Thirty magnets in a wheel motor need a ring that holds them and closes their magnetic circuit. z = 0 is the ring's inner end, which stands on a shoulder of 111 bore in an aluminium shell.

The shell's seat is 114 across and 32 long. The cover's spigot reaches down to z 33. The magnets are 28 long, from z 2.5 to 30.5, and their backs lie at radius 53.95 with 0.1 of glue behind them. A plastic comb 1.5 thick and 107.8 across lies against each end of the magnets, and the lower comb needs something to stand on. The standing core is 100 across and enters from the other end during assembly.

Each pole sends about 0.23 mWb into the ring, half to either side. Peak torque is 15 N m. Build rate: 5,000 a year.

Aluminium carries no flux, so the ring must be soft magnetic steel. The field in it is steady, which means solid S235 will do and no laminations are needed.

Between the 108.1 bore and the 114 seat there is a wall of 2.95. Half a pole's flux over 2.95 × 28 mm² is 1.4 T, below saturation. Turning from tube wastes little metal, and cutting outside and bore in one chucking keeps the magnets concentric with the seat.

The outside is 114.08, a press of 0.08 in the shell. Chamfers of 0.5 lead it in. The press alone does not hold the peak torque once the shell is hot: at this diameter aluminium outgrows steel by about 0.0011 per kelvin, so the 0.08 is gone some 70 K above room temperature and a plain ring can turn in its seat. So a straight knurl, 8 long and 114.3 across its crests, ends 1 short of the outer end and bites 0.15 deep into the seat. At 100 K above room temperature the aluminium has outgrown 0.11 of that 0.3 across, and the crests still stand over 0.09 deep in it; there 15 N m is only some 260 N, shared by 224 teeth. The knurl enters last, when the plain part has centred the ring. It is rolled before the bore is finished, so that the bore stays round.

At the inner end a lip 1 thick closes the bore to 105. The lower comb stands on it, which sets the height of every magnet without a jig. The lip stays 2.5 clear of the core. Length is 32: 28 for the magnets, two combs of 1.5 and the lip.

The model, in build123d:

```python
"""Rotor ring. Carries the magnets and returns their flux."""

from build123d import *

LEAD_IN = 0.5
RING_SEAT_D = 114
RING_BORE, RING_PRESS, RING_LIP_BORE, RING_LIP_T = 108.1, 0.08, 105, 1  # the lower spacer stands on the lip
RING_KNURL_D, RING_KNURL_L, RING_KNURL_TEETH = 114.3, 8, 224  # straight, pitch 1.6; holds the ring when the shell is hot
KNURL_BAR = 0.5  # square bars, sunk in the ring with one edge out, draw the teeth
MAGNET_L = 28
SPACER_T = 1.5
RING_W = MAGNET_L + 2 * SPACER_T + RING_LIP_T
UP = (Align.CENTER, Align.CENTER, Align.MIN)

with BuildPart() as ring:
    Cylinder((RING_SEAT_D + RING_PRESS) / 2, RING_W, align=UP)
    with Locations((0, 0, RING_W)):
        CounterBoreHole(RING_LIP_BORE / 2, RING_BORE / 2, RING_W - RING_LIP_T, RING_W)
    rims = ring.edges().filter_by(GeomType.CIRCLE).group_by(Axis.Z)
    chamfer([*rims[-1], rims[0].sort_by(SortBy.RADIUS)[-1]], LEAD_IN)
    with Locations((0, 0, RING_W - 2 * LEAD_IN - RING_KNURL_L)), PolarLocations(RING_KNURL_D / 2 - KNURL_BAR / 2**0.5, RING_KNURL_TEETH):
        Box(KNURL_BAR, KNURL_BAR, RING_KNURL_L, rotation=(0, 0, 45), align=UP)

result = ring.part
```
